Design the housing of a single-pole fuse holder that snaps onto a 35 mm rail. We need 160,000 a year.
- Datum: middle of the rail's front face; x up, y out, z across.
- Rail lips: 1 mm thick, edges at x ±17.5. A sprung latch, 2.5 mm thick, slides along x at y -3.7 to -1.2 and takes the lower lip.
- Poles stand every 18 mm. A lid fills z 7.15 to 8.95; its four sleeves, 4.4 x 10 mm, enter at (±35.8, 8.3) and (±22.7, 36.6) and take 2.5 mm rivets. From the front two, 0.8 mm skirts run forward at x ±20.5 to ±21.3, 3.2 mm deep at the upper end and 5.8 mm at the lower.
- A fuse carrier turns 90° on 3 mm pins at (-10, 54), then stops. Open, its finger guard, 13.9 mm wide, has its front at y 54.5 from x 10.2 to 12.3. Shut, its spring finger needs a stud at (-1.8, 31.4), which the guard's 6 mm tongue must pass.
- Fuse clips at x ±16.5, tails' front at y 21. The 1.8 mm wire spring that backs each is 14.9 mm wide and reaches y 44.
- Wire cages, 12.8 mm wide, with M5 screws at x ±31; 9.5 mm heads at y 33 to 36.7. Screws must stay captive.
- The front passes a 46 mm cover window.
- 500 V DC, air to 70 °C, self-extinguishing. A 12 mm finger touches nothing live.

Many loose pieces have to go into an 18 mm pole, so the shell is a tray open to one side. Latch, clips and carrier are all laid in from there before the lid is riveted on. It is injection moulded in PA6 V0 with 0.5 degree of draft, and one slide forms both screw holes.

The side wall is 1.8 mm thick and the closed holder 17.9 mm wide, which leaves 0.1 mm between poles. A fixed hook reaches 2 mm behind the upper rail lip; the latch has its own channel below.

The screw holes are 6.2 mm, so the 9.5 mm heads can't fall out and a finger can't reach them. Ledges under the heads take the driver's push, and ribs 0.2 mm from each cage keep it from turning. The notches for the wires are 8.8 mm wide, also too narrow for the finger.

The rivets run inside the lid's sleeves, which lengthen the path from live metal to them. A lug stops the open carrier. The nose is 45 mm high for the window.

CAD program (CadQuery, mm):

```python
"""Fuse shell."""

import cadquery as cq
from math import cos, radians, sin, tan

DRAFT = 0.5
HALF = 8.95
SIDE = 1.8
WALL = 1.5
NOSE = 22.5
ROOM = HALF - SIDE
FOOT, RECESS, HOOK, LIP_SLOT = 5.4, 17.65, 15.5, 1.2  # foot for EN 60715
LATCH_T = 2.5
LATCH_LUG = -22.4
LUG_T = 2
LATCH_BACK = -LIP_SLOT - LATCH_T - 0.25
SPRING_L = 15
RIVET_D, RIVET_SINK, RIVET_EDGE, RIVET_Y, RIVET_BOSS = 2.5, 0.6, 3.2, 8.3, 6.2
TAIL_Y = 21
CLIP_T = 0.91
CAGE_T = 1.9
CAGE_L = 10
CAGE_W = 9
SCREW_D, SCREW_L = 5, 12
POCKET, MOUTH, MOUTH_W, BARRIER = (11.6, 37), (13.1, 21.9), 10, 7.6  # terminal pocket, wire entry and inner wall
HOLDER_END = 39
HOLDER_SHOULDER = 40
HOLDER_FRONT = 57
HOLDER_SCREW = 31
HOLDER_HOLE = 6.2
HOLDER_RIVET, NAIL_NOTCH = (22.7, 36.6), HOLDER_FRONT - 1.8
SPIGOT_D, SPIGOT_L = 4.4, 10  # the lid's sleeves round the rivets
CHAMBER = NOSE - 1.1
SKIRTS = {1: 3.2, -1: 5.8}
LINK_Y = 46.5
PIVOT = (-10, 54)
TRUNNION_D = 3
STUD_R, STUD_D, STUD_ANGLE = 24.1, 3, -70  # the stud that the carrier's spring finger clicks behind
GUARD_FACE = PIVOT[0] + 0.5
GUARD_TIP_W = 6
SILL = PIVOT[0] - (HOLDER_FRONT - PIVOT[1]) - 0.35  # lower edge of the carrier's opening
CLIP_X = 16.5
CLIP_L = 5
BACKING_D = 1.8


def rect(x0, x1, y0, y1):
    return [(x0, y0), (x1, y0), (x1, y1), (x0, y1)]


def both_ends(x0, x1, y0, y1):
    return [rect(s * x0, s * x1, y0, y1) for s in (1, -1)]


def mirrored(*points):
    return [(s * x, y) for x, y in points for s in (1, -1)]


def drafted_solid(points, z, amount, taper):
    """One outline extruded from level z, with sharp corners all the way."""
    if sum(a[0] * b[1] - a[1] * b[0] for a, b in zip(points, points[1:] + points[:1])) < 0:
        points = points[::-1]
    inset = abs(amount) * tan(radians(taper))
    up = cq.Vector(0, 0, 1)
    base = [cq.Vector(x, y, z) for x, y in points]
    ways = [(b - a).normalized() for a, b in zip(base, base[1:] + base[:1])]
    tip = [p + up * amount + (up.cross(u) + up.cross(v)) * (inset / (1 + u.dot(v)))
           for p, u, v in zip(base, ways[-1:] + ways[:-1], ways)]
    sides = [[a, b, d, c] for a, b, c, d in zip(base, base[1:] + base[:1], tip, tip[1:] + tip[:1])]
    faces = [cq.Face.makeFromWires(cq.Wire.makePolygon(ring, close=True)) for ring in [base, tip] + sides]
    return cq.Solid.makeSolid(cq.Shell.makeShell(faces))


def drafted(outlines, z, amount, taper=DRAFT):
    """Outlines extruded so that they narrow away from level z."""
    solids = [cq.Workplane(obj=drafted_solid(points, z, amount, taper)) for points in outlines]
    body = solids[0]
    for solid in solids[1:]:
        body = body.union(solid)
    return body


def pins(z, points, d, height, taper=DRAFT):
    """Round bosses or holes that narrow away from the plane."""
    if not taper:
        return cq.Workplane("XY", origin=(0, 0, z)).pushPoints(points).circle(d / 2).extrude(height)
    way = cq.Vector(0, 0, 1 if height > 0 else -1)
    tip = d / 2 - abs(height) * tan(radians(taper))
    return cq.Workplane("XY").newObject(
        [cq.Solid.makeCone(d / 2, tip, abs(height), cq.Vector(x, y, z), way) for x, y in points])


def foot(end):
    """The back of a module, with the rail's recess and the fixed hook."""
    return [(-end, -FOOT), (-RECESS, -FOOT), (-RECESS, 0), (RECESS, 0), (RECESS, -LIP_SLOT), (HOOK, -LIP_SLOT),
            (HOOK, 3 - FOOT), (HOOK + 3, -FOOT), (end, -FOOT)]


def back_room(end, screw):
    """Outlines: the hollow between the foot and the terminal pockets."""
    return [rect(BARRIER - screw, screw - BARRIER, 5.7, POCKET[1]),
            rect(-RECESS - 1, screw - BARRIER, WALL, POCKET[0]),
            rect(RECESS + WALL, end - WALL, WALL - FOOT, POCKET[0] - WALL)]


def terminal_pockets(screw):
    """Outlines: the cages' pockets, and the slits for the contact tails."""
    return (both_ends(screw - CAGE_L / 2 - 0.3, screw + CAGE_L / 2 + 0.3, *POCKET)
            + both_ends(screw - CAGE_L, screw, TAIL_Y - CLIP_T - 0.3, TAIL_Y + 0.3))


def latch_channel(end):
    """Outlines: the latch's guide, and the pocket of its spring."""
    return [rect(-end - 1, 1 - RECESS, LATCH_BACK, 0.25 - LIP_SLOT),
            rect(LATCH_LUG - SPRING_L - 0.1, LATCH_LUG + LUG_T + 0.1, -2, 4.2)]


def cage_guides(screw, wall_z):
    """From a side wall: ribs that keep each cage from turning, and a ledge under the screw's head that takes the driver's push."""
    head = TAIL_Y + SCREW_L
    ribs = [rib for x in (screw - 3.4, screw + 3.4) for rib in both_ends(x - 0.6, x + 0.6, POCKET[0] + 1.5, head - 1)]
    ledges = both_ends(screw - 4.1, screw + 4.1, head - 2, head - 0.2)
    return drafted(ribs, wall_z, abs(wall_z) - CAGE_W / 2 - CAGE_T - 0.2, taper=0).union(
        drafted(ledges, wall_z, abs(wall_z) - SCREW_D / 2 - 0.5))


HOLDER_OUTLINE = foot(HOLDER_END) + [
    (HOLDER_END, HOLDER_SHOULDER - 1), (HOLDER_END - 1, HOLDER_SHOULDER), (NOSE, HOLDER_SHOULDER), (NOSE, HOLDER_FRONT), (3 - NOSE, HOLDER_FRONT),
    (-NOSE, HOLDER_FRONT - 1.5), (-NOSE, HOLDER_SHOULDER), (1 - HOLDER_END, HOLDER_SHOULDER), (-HOLDER_END, HOLDER_SHOULDER - 1)]
HOLDER_RIVETS = mirrored((HOLDER_END - RIVET_EDGE, RIVET_Y), HOLDER_RIVET)


def about_pivot(radius, angle):
    return PIVOT[0] + radius * cos(radians(angle)), PIVOT[1] + radius * sin(radians(angle))


clip0, clip1, seat = CLIP_X - CLIP_L / 2 - 0.2, CLIP_X + CLIP_L / 2 + 0.2, TAIL_Y - CLIP_T - 0.1

# the hollow, open towards the lid
chamber = [
    (-CHAMBER, POCKET[0]), (CHAMBER, POCKET[0]), (CHAMBER, NAIL_NOTCH - 2), (CHAMBER + 0.4, NAIL_NOTCH), (NOSE + 1, NAIL_NOTCH),
    (NOSE + 1, HOLDER_FRONT + 1), (SILL, HOLDER_FRONT + 1), (SILL, HOLDER_FRONT - WALL), (-19.3, HOLDER_FRONT - WALL), (-CHAMBER, 54.6)]
hollow = drafted(
    back_room(HOLDER_END, HOLDER_SCREW)
    + [rect(RIVET_EDGE - HOLDER_END, 0, 5.7, POCKET[0] - WALL), chamber],
    ROOM, -2 * ROOM)

# clip seats, parted for the backing spring
clip_seats = (
    both_ends(clip0 - WALL, CLIP_X - 1.25, seat - WALL, seat)
    + both_ends(CLIP_X + 1.25, clip1 + WALL, seat - WALL, seat)
    + both_ends(clip0 - WALL, clip0, seat - WALL, seat + 3.5)
    + both_ends(clip1, clip1 + WALL, TAIL_Y + 0.4, seat + 5))
hollow = (
    hollow
    .cut(drafted(clip_seats, ROOM, -2 * ROOM, taper=-DRAFT))
    .cut(pins(ROOM, HOLDER_RIVETS, RIVET_BOSS, -2 * ROOM, taper=-DRAFT))
    .union(drafted(terminal_pockets(HOLDER_SCREW) + latch_channel(HOLDER_END), ROOM, -2 * ROOM))
)
shell = drafted([HOLDER_OUTLINE], ROOM, -HALF - ROOM).cut(hollow)

# cage guides, the trunnion's hole, the catch's stud, grooves for the backing springs, and the guard's stop
grooves = both_ends(CLIP_X - 1.1, CLIP_X + 1.1, TAIL_Y - CLIP_T - BACKING_D / 2, LINK_Y - 1.5)
lug = rect(10.5, 15, PIVOT[1] + GUARD_FACE - PIVOT[0], HOLDER_FRONT - 0.2)
shell = (
    shell
    .union(cage_guides(HOLDER_SCREW, -ROOM))
    .cut(pins(-ROOM, [PIVOT], TRUNNION_D + 0.3, -SIDE, taper=0))
    .union(pins(-ROOM, [about_pivot(STUD_R, STUD_ANGLE)], STUD_D, ROOM - GUARD_TIP_W / 2 - 0.3))
    .cut(drafted(grooves, -ROOM, -0.85, taper=0))
    .union(drafted([lug], -ROOM, 1.4, taper=0))
)

# The wall behind the latch: the shell gives half of it up to the lid, so that both sides carry it.
latch_backing = rect(-HOLDER_END - 0.5, 0.5 - RECESS, -FOOT - 0.5, LATCH_BACK + 0.5)
shell = shell.cut(drafted([latch_backing], ROOM, -ROOM))

# The notches in a shell's ends
wire_entries = both_ends(HOLDER_SCREW + CAGE_L / 2 + 0.3 - 1, HOLDER_END + 1, *MOUTH)
shell = shell.cut(drafted(wire_entries, ROOM, -MOUTH_W / 2 - ROOM))

holder_screw_holes = (
    cq.Workplane(cq.Plane(origin=(0, POCKET[1] - 0.5, 0), xDir=(1, 0, 0), normal=(0, 1, 0)))
    .pushPoints(mirrored((HOLDER_SCREW, 0)))
    .circle(HOLDER_HOLE / 2)
    .extrude(60)
)
shell = shell.cut(holder_screw_holes)

shell = shell.cut(pins(ROOM, HOLDER_RIVETS, SPIGOT_D + 0.2, -SPIGOT_L - 0.2))
for s, depth in SKIRTS.items():  # gaps in the bosses, where the skirts join the spigots
    gap = rect(s * CLIP_X, s * CHAMBER, HOLDER_RIVET[1] + 0.4, LINK_Y)
    shell = shell.cut(drafted([gap], ROOM, -depth - 0.2))

# Rivet holes, sunk for the rivet's rim in the outer face.
shell = (
    shell
    .cut(pins(ROOM, HOLDER_RIVETS, RIVET_D + 0.1 + (HALF + ROOM) * tan(radians(2 * DRAFT)), -HALF - ROOM))
    .cut(pins(-HALF, HOLDER_RIVETS, 4.2, RIVET_SINK, taper=0))
)

result = shell
```
